A rescue litter is set down and dragged on gravel. Under its plastic tub it needs two runners that keep the lifting straps off the ground; that is 60 a year.

Measure from the litter's middle. The tub's underside is flat to 281 on each side; beyond ±661 lengthwise the flat rounds off at that same radius. Two lifting straps, 50 wide and 2 thick, cross it at −255 and +490 lengthwise, held by rivets at 200 from the middle line whose heads stand 2 below the strap. The harness bolts, M6, pass up through the floor 258 out, at −406, −354, 4, 56, 354 and 406; they pass through your part too, and their heads lie in it. Drain holes of 10 mm at ±745, 245 out, must stay open.

Loaded, the litter weighs 216 kg; allow three times that on landing. The straps must not be pinched.

Sliding over stones calls for something tough and slippery that can be replaced when worn. HDPE strip does that, and it only has to be sawn, notched and drilled.

The strip is 40 wide and 12 thick. Centred on the bolts it stays on the flat of the tub, with 3 mm to spare outside, and 0.3 mm at the tips, where the tub rounds off. The rivet heads reach 4 mm below the tub, so they ride 8 mm above the ground. At 1,400 long the skid ends 40 mm short of the drains. Both ends are cut back at a slant, so they ride over an edge when the litter is dragged.

Two notches, 54 wide and 2.5 deep, let the straps pass with 0.5 mm of air under them, and 9.5 mm of plastic stays below.

Besides the six harness bolts I add one at each end, at ±640, so the tips cannot peel away. All heads are countersunk and lie 1.5 mm inside the running face, which keeps them from scraping until that much has worn off.

CAD program (FreeCAD, mm):

```python
"""Skid, drawn about its own middle line, which lies 258 out from the litter's. y runs lengthwise from the litter's middle, z up from the running face."""

import math
import FreeCAD as App
import Part
from FreeCAD import Vector

LITTER_Y = 150
BOTH = (1, -1)
CLEAR = {3: 3.4, 4: 4.5, 5: 5.5, 6: 6.6, 8: 9, 10: 11}
TUB_T = 4
TUB_FLOOR = 14
BED_Z = TUB_FLOOR + TUB_T / 2
RESTRAINT_Y = (-380, 30, 380)
SKID = (40, 1400, BED_Z - TUB_T)
SKID_RAMP = 60
SKID_END_BOLT = 640
SKID_SINK = 1.5
STRAP_BOLT_Y = 26
SLING_T = 2
SLING_W = 50
SLING_Y = (-105, 640)


def drill(places, d, depth, above=1):
    """Holes against the z axis of each place."""
    hole = Part.makeCylinder(d / 2, depth + above, Vector(0, 0, -depth))
    return [hole.transformed(place.toMatrix()) for place in places]


def sink(places, d, above=0.5):
    """Countersinks for ISO 10642 heads."""
    head = Part.makeCone(d / 2, 1.12 * d + above, 0.62 * d + above, Vector(0, 0, -0.62 * d))
    return [head.transformed(place.toMatrix()) for place in places]


def block(low, high):
    return Part.makeBox(*(b - a for a, b in zip(low, high)), Vector(*low))


def both_halves(half):
    return [*half, *((-x, y) for x, y in half[::-1])]


SKID_HOLES = [
    App.Placement(Vector(0, y, SKID_SINK), App.Rotation(Vector(1, 0, 0), 180))
    for y in (*(y + end * STRAP_BOLT_Y for y in RESTRAINT_Y for end in BOTH), -SKID_END_BOLT, SKID_END_BOLT)
]
LITTER_SLING_Y = [y - LITTER_Y for y in SLING_Y]

wide, long, high = SKID
ramp = high * math.tan(math.radians(SKID_RAMP))

outline = [Vector(-wide / 2, y, z) for y, z in both_halves([(long / 2 - ramp, 0), (long / 2, high)])]
skid = Part.Face(Part.makePolygon(outline + outline[:1])).extrude(Vector(wide, 0, 0))

cuts = [
    block((-wide, y - SLING_W / 2 - 2, high - SLING_T - 0.5), (wide, y + SLING_W / 2 + 2, high))
    for y in LITTER_SLING_Y
]
skid = skid.cut(cuts)
skid = skid.cut(drill(SKID_HOLES, CLEAR[6], high))
skid = skid.cut(sink(SKID_HOLES, 6, SKID_SINK))

result = skid.removeSplitter()
Part.show(result)
```
